- Carries the shaft seal of a pool robot's pump motor where the shaft leaves the dry motor box, and leads the motor's heat into the water.
- Datum: the motor's aluminium end face, z = 0. A pilot 16 mm across and 3 mm high stands on it, round an 8 mm shaft.
- The box lid's underside is at z 3. Its hole, 40.1 to 40.3 mm across with a lead-in below, runs up to z 12, where the pump's intake begins.
- Four motor screws at x, y ±28.5 mm pull the motor up against four moulded bosses, 8.8 mm across, which stand 3 mm down from the lid's underside to z 0.
- Shaft seal: 8 x 19 x 7 mm, pressed in from the water side.
- 30 W of heat, 2,800 rpm, 0.5 bar of water outside.
- Chlorinated or salt water up to 35 °C.
- 8,000 a year.

A plastic carrier would seal but trap the 30 W, so this piece is metal. Brass conducts well and turns quickly from bar, with no mould to pay for. In warm chlorinated water it can lose zinc, which needs a long soak test.

A flange 52 mm across and 3.2 mm thick fills the gap between motor and lid. The motor's screws clamp it, so it needs none of its own, and its broad face takes up the heat. It is 0.2 mm thicker than the lid's bosses are high, and they must stay at 3 mm: as the screws draw motor and bosses together, the lid bends by up to 0.2 mm and presses the flange onto the motor. With a 3 mm flange, bosses 0.1 mm too long would leave it loose, and 0.1 mm of air under it would add nearly 60 K at 30 W. The body is 40 mm across and 14 mm high. The lid rests on the flange at z 3.2, so the body's top stands 1.8 mm out of it, in the moving water. I estimate a rise of 13 K.

The 16.1 mm bore centres on the motor's pilot. The 19 mm seal seat is turned in the same chucking, so the lip runs true to the shaft. A groove 3.4 mm wide with a 36.2 mm root takes a 36 x 2.5 mm O-ring, squeezed by about a fifth. A bevel at the top leads the body into the lid.

CAD program (FreeCAD, mm):

```python
"""Seal housing. Bedded on the pump motor's end shield, it stands through the lid into the intake: it carries the shaft seal, and leads the motor's
30 W into the water over 13 K."""

import FreeCAD as App
import Part
from FreeCAD import Vector

MOUNT_PILOT = 16
SEAL_D = 19
SEAL_W = 7
SEAL_CHAMFER = 0.5
HOUSING_D, HOUSING_H, HOUSING_FLANGE_D, HOUSING_FLANGE_T = 40, 14, 52, 3.2     # 0.2 thicker than the lid's bosses are high, so that it is clamped
HOUSING_BORE, HOUSING_LEAD = MOUNT_PILOT + 0.1, (0.7, 1.5)
HOUSING_RING_Z, HOUSING_GROOVE_D, HOUSING_GROOVE_W = 7.5, 36.2, 3.4     # for an O-ring 36 x 2.5
HOUSING_SEAT = HOUSING_H - SEAL_W - 0.5

r, root, low, high = HOUSING_D / 2, HOUSING_GROOVE_D / 2, HOUSING_RING_Z - HOUSING_GROOVE_W / 2, HOUSING_RING_Z + HOUSING_GROOVE_W / 2
bore, seat, flange, (lead_in, lead_long) = HOUSING_BORE / 2, SEAL_D / 2, HOUSING_FLANGE_D / 2, HOUSING_LEAD
points = [(bore, 0), (flange, 0), (flange, HOUSING_FLANGE_T), (r, HOUSING_FLANGE_T), (r, low), (root, low), (root, high), (r, high), (r, HOUSING_H - lead_long),
          (r - lead_in, HOUSING_H), (seat + SEAL_CHAMFER, HOUSING_H), (seat, HOUSING_H - SEAL_CHAMFER), (seat, HOUSING_SEAT), (bore, HOUSING_SEAT), (bore, 0)]
profile = Part.Face(Part.makePolygon([Vector(x, 0, z) for x, z in points]))
housing = profile.revolve(Vector(0, 0, 0), Vector(0, 0, 1), 360)

result = housing
Part.show(result)
```
